This part holds a soldering iron upright at the end of a press's arm and passes the pressing force into it. The iron's handle is 25 mm across, above a collar of 28 mm; cable ties pull it rearward into place, and it must be easy to exchange. With the arm's front end as datum, the iron's axis stands 22.7 mm ahead. The arm is 20 mm square and has a slot for M5 slot nuts along its top face, 10 mm above its axis. Below and behind sits a sleeve whose flat front is 8 mm ahead of the datum; its top, level with the arm's, has a notch 12.4 mm wide and 1.6 mm deep from 0 to 3 mm ahead. The iron pushes up with 30 N, and its handle gets warm. Make 25 a year.

Friction under cable ties shouldn't carry 30 N, so the collar bears on the jaw's flat underside. The ties then only keep the handle in place.

The jaw is an open hollow of 25 mm diameter. It wraps about 130 degrees of the handle, which centres the iron yet lets it out forwards. It is 29 mm high to keep the iron upright, and 2.2 mm thick right behind the handle, where the sleeve's front backs it.

A strap 6.5 mm thick runs back over the arm, with two M5 screws 5 and 22 mm behind the arm's end. At the first screw hole, 30 N × 27.7 mm on 20 mm of net width gives 831 / (20 × 6.5² / 6) = 6 MPa. A key under the strap finds the sleeve's notch for gluing.

ABS stands a warm handle better than PLA. Printed upside down with the strap on the bed, the bending runs along the layers, and the jaw stands upright and comes out smooth.

CAD program (CadQuery, mm):

```python
"""Cradle. A strap on top of the arm and a hollow jaw for the iron's handle; the arm's end at the origin.

The iron is tied in with the collar of its handle against the jaw's underside, which takes the pressing force."""

import cadquery as cq

PROFILE = 20
ARM_L = 104
HALF = PROFILE / 2
M5_HOLE = 5.5
ARM_BACK = 7  # the arm's rear end in the whole press's coordinates; cancels out below
HEAD_END = 8
HEAD_SCREWS = (5, 22)
KEY = (12, 2.6, 1.4)  # width, length, height
GLUE_GAP = 0.2
CRADLE_W = 25.5
STRAP_T = 6.5
STRAP_L = 31.5
STRAP_R = 3
CRADLE_L = 9.5
CRADLE_DOWN = 12.5
IRON_D = 25
CRADLE_WALL = 2.2
ARM_END = ARM_BACK - ARM_L
IRON_Y = ARM_END - HEAD_END - CRADLE_WALL - IRON_D / 2

front, top = -HEAD_END - CRADLE_L, HALF + STRAP_T
cradle = (
    cq.Workplane("YZ")
    .polyline([(front, -CRADLE_DOWN), (-HEAD_END, -CRADLE_DOWN), (-HEAD_END, HALF), (STRAP_L, HALF), (STRAP_L, top), (front, top)])
    .close()
    .extrude(CRADLE_W / 2, both=True)
    .faces(">Y")
    .edges("|Z")
    .fillet(STRAP_R)
)

# key into the sleeve's notch
key = cq.Workplane("XY").box(*KEY).translate((0, -GLUE_GAP - KEY[1] / 2, HALF - KEY[2] / 2))

result = (
    cradle.union(key)
    .copyWorkplane(cq.Workplane("XY", origin=(0, 0, top)))
    .pushPoints([(0, IRON_Y - ARM_END)])
    .hole(IRON_D)
    .pushPoints([(0, y) for y in HEAD_SCREWS])
    .hole(M5_HOLE)
)
```
